One spring has to both push and twist the two halves of a kart's driven pulley shut.

It works between two facing walls, 32.2 mm apart at rest and 22.7 mm when the pulley is fully open. While they close, one wall turns 21° and winds the spring further. Hubs up to 43 mm across stand inside it, and rivet heads outside leave a 52.3 mm circle.

Each wall has 3.2 mm holes, 24.4 mm from the axis, with a 3 mm high pad beside each for the spring's end. The thinner wall is 4 mm thick. One wall has three holes, 45° apart, for setting the preload.

At rest in the middle hole we want about 90 N of push and 1.4 N·m of twist. Dust and splashes get in. 50,000 a year.

A single coil of 3 mm spring steel does both jobs. At rest in the middle hole, at 48 mm mean diameter, it runs between 45 and 51 mm, clear of the hubs and the parts outside. Winding tightens it, so it is coiled larger, at about 50 mm, and 50° short of its fitted 3.5 turns, with 3.36. In the firmest hole, with the pulley open, it is down to 42.6 mm inside. The hubs are 43 mm across only in the last millimetre at each wall, where the pads keep the coil away, and 41 mm beside the coil, which leaves 0.8 mm a side if the coil stays central. But its ends are held at 24 mm radius, 1.2 mm outside the tightened coil's, and can pull it against a hub. In the softest hole it grows to 52.8 mm outside, but the pads hold it above the edges of the rivet heads.

From coiled to fitted, the rate averages about 2 N/mm. Coiled at 19 mm pitch and fitted at 6.6 mm, the spring would be squeezed by 41 mm and push with only about 82 N. So it must be coiled at 20 mm pitch, which makes 44 mm and about 88 N. In twist it gives 1.55 N·m per radian; 50° of wind-up makes 1.35 N·m. Fully open, the pitch is still 3.9 mm, so the coils don't touch.

Each end bends along the axis at 4.5 mm radius, one and a half wires, and enters its hole by 3.4 mm, less than the thinner wall. The wire is painted against rust.

In the firmest hole, with the pulley open, the wind-up is 116° and bending reaches about 1,190 MPa. That setting needs a life test, which must also look for rubbing on the hubs.

The model, in CadQuery:

```python
"""Driven spring, drawn as fitted at rest in the middle hole, not as coiled."""

from math import radians, tan
import cadquery as cq

sheet = 2
steep, flat = tan(radians(18)), tan(radians(2.5))  # sheave faces
belt_w = 19
belt_z = 33
wrap_r = 76.5
low_r = 75  # its back, drawn taut into the shut driven groove
driven_flat = 42
fixed_z = belt_z + (wrap_r - driven_flat) * flat
moving_z = fixed_z + belt_w - (low_r - driven_flat) * (steep + flat)
follower_z = moving_z + sheet
follower_t = 4
cam_web = 79.5
wire, coil_r, coils, tang_r, tang_l = 3, 24, 3.5, 4.5, 3.4
coil_pitch = (cam_web - follower_z - follower_t - 2 * tang_r) / coils

coil = cq.Wire.makeHelix(coil_pitch, coil_pitch * coils, coil_r).Edges()[0]
up = cq.Vector(0, 0, 1)
start, end = coil.startPoint(), coil.endPoint()
start_dir, end_dir = coil.tangentAt(0), coil.tangentAt(1)
low_tip = start - (start_dir + up) * (tang_r * tan(start_dir.getAngle(up) / 2))
high_tip = end + (end_dir + up) * (tang_r * tan(end_dir.getAngle(up) / 2))
foot = low_tip - up * tang_l

path = cq.Wire.assembleEdges(
    [
        cq.Edge.makeLine(foot, low_tip),
        cq.Edge.makeTangentArc(low_tip, up, start),
        coil,
        cq.Edge.makeTangentArc(end, end_dir, high_tip),
        cq.Edge.makeLine(high_tip, high_tip + up * tang_l),
    ]
)

spring = (
    cq.Workplane("XY", origin=foot.toTuple())
    .circle(wire / 2)
    .sweep(cq.Workplane(obj=path), transition="transformed")
)

result = spring
```
